A crawler's track sprocket needs a shaft that takes 270 N m at peak from a gearmotor, together with a 4.6 kN pull of the track at the sprocket's middle plane. From that plane, outboard positive, the gearmotor's hollow output lies from -152 to -62 mm and the sprocket's hub from -62 to 30 mm; both have 30 mm bores with keyways for 8 x 7 mm keys. A 6205 bearing, 25 mm bore and 15 mm wide, sits from 73.5 to 88.5 mm in a housing that lets it float, so the shaft must be located at the gearmotor. Everything goes on from the ends, and there is room to 120 mm outboard. Mud and water reach the outer end; 400 a year.

With the bearing floating, one shoulder has to locate everything else. A 36 mm collar starts at 30 mm, and an M10 bolt with a washer in the inboard end pulls gearmotor sleeve and hub against it. The shaft ends at -151 mm, 1 mm inside the sleeve, so the washer presses on the sleeve and not on the shaft.

The 30 mm part has two keyseats for keys 50 mm long, one under the sleeve and one under the hub. At the hub's keyseat the pull bends the shaft with about 212 N m. Together with the torque that gives about 130 MPa, an easy load for 42CrMo4.

The bearing's seat is 25.01 mm, a light press fit, since its inner ring turns under the load. The seat stops 3.5 mm short of the bearing's face, so the M16 nut clamps the ring.

The shaft is turned on a centre in its tapped hole. In a plain hole the centre would bear on the first thread, so the hole has a 60° countersink, 14 mm across at the end face: that gives the centre a seat 2 mm wide all round, outside the 10 mm thread. The shaft is then zinc plated with the fits and the M10 hole masked. The M16 thread, which mud and water reach, is cut to 6g and plated too, at most 8 µm thick.

The part in FreeCAD (millimetres):

```python
"""Drive shaft."""

import math
import FreeCAD as App
import Part
from FreeCAD import Vector

HUB_BEARING = (25, 52, 15)
SHAFT_SEAT = 25.01
AXLE_THREAD = 16
FRAME_T = 8
PLATE_IN = 64
PLATE_OUT = PLATE_IN + FRAME_T
HUB_SPAN = (-62, 30)
BEARING_FLOAT = 1.5
SHAFT_D, SHAFT_COLLAR, SHAFT_SPAN, DRIVE_KEYS = 30, 36, (-151, 108), (-110, -5)
DRIVE_KEY = (8, 7, 50)
KEYSEATS = {8: 4, 6: 3.5}


def revolved(profile):
    """A profile of (radius, z) turned about z."""
    points = [Vector(r, 0, z) for r, z in profile]
    face = Part.Face(Part.makePolygon(points + points[:1]))
    return face.revolve(Vector(0, 0, 0), Vector(0, 0, 1), 360)


def keyway(key, shaft_d, z):
    """A DIN 6885 keyseat on the +x side of a shaft along z."""
    x = shaft_d / 2 - KEYSEATS[key[0]]
    r = key[0] / 2
    low, high = z - key[2] / 2 + r, z + key[2] / 2 - r
    seat = Part.Wire([
        Part.LineSegment(Vector(x, r, low), Vector(x, r, high)).toShape(),
        Part.Arc(Vector(x, r, high), Vector(x, 0, high + r), Vector(x, -r, high)).toShape(),
        Part.LineSegment(Vector(x, -r, high), Vector(x, -r, low)).toShape(),
        Part.Arc(Vector(x, -r, low), Vector(x, 0, low - r), Vector(x, r, low)).toShape(),
    ])
    return Part.Face(seat).extrude(Vector(10, 0, 0))


BEARING_START = PLATE_OUT + BEARING_FLOAT
BEARING_END = BEARING_START + HUB_BEARING[2]
SHAFT_R = SHAFT_D / 2 - 0.015
SHAFT_INBOARD = [(SHAFT_R - 1, SHAFT_SPAN[0]), (SHAFT_R, SHAFT_SPAN[0] + 1), (SHAFT_R, HUB_SPAN[1]), (SHAFT_COLLAR / 2, HUB_SPAN[1])]
SHAFT_OUTBOARD = [(AXLE_THREAD / 2 - 1.5, SHAFT_SPAN[1]), (AXLE_THREAD / 2, SHAFT_SPAN[1] - 1.5), (AXLE_THREAD / 2, BEARING_END - 3.5), (SHAFT_SEAT / 2 - 0.5, BEARING_END - 3.5),
                  (SHAFT_SEAT / 2, BEARING_END - 4.5), (SHAFT_SEAT / 2, BEARING_START), (SHAFT_COLLAR / 2 - 2, BEARING_START), (SHAFT_COLLAR / 2, BEARING_START - 2)]
END_TAP = 30
END_DRILL = 35
END_CENTRE = 14  # across the 60-degree countersink, in which the lathe's centre runs clear of the thread


def end_hole(z, inward):
    """The profile of the countersunk M10 hole in a shaft's end, from its point outward."""
    return [(r, z + inward * depth) for r, depth in ((0, END_DRILL + 2.5), (4.25, END_DRILL), (4.25, END_TAP), (5, END_TAP), (5, (END_CENTRE / 2 - 5) * math.sqrt(3)), (END_CENTRE / 2, 0))]


shaft = revolved([*end_hole(SHAFT_SPAN[0], 1), *SHAFT_INBOARD, *SHAFT_OUTBOARD[::-1], (0, SHAFT_SPAN[1])])
for z in DRIVE_KEYS:
    shaft = shaft.cut(keyway(DRIVE_KEY, SHAFT_D, z))

result = shaft
Part.show(result)
```
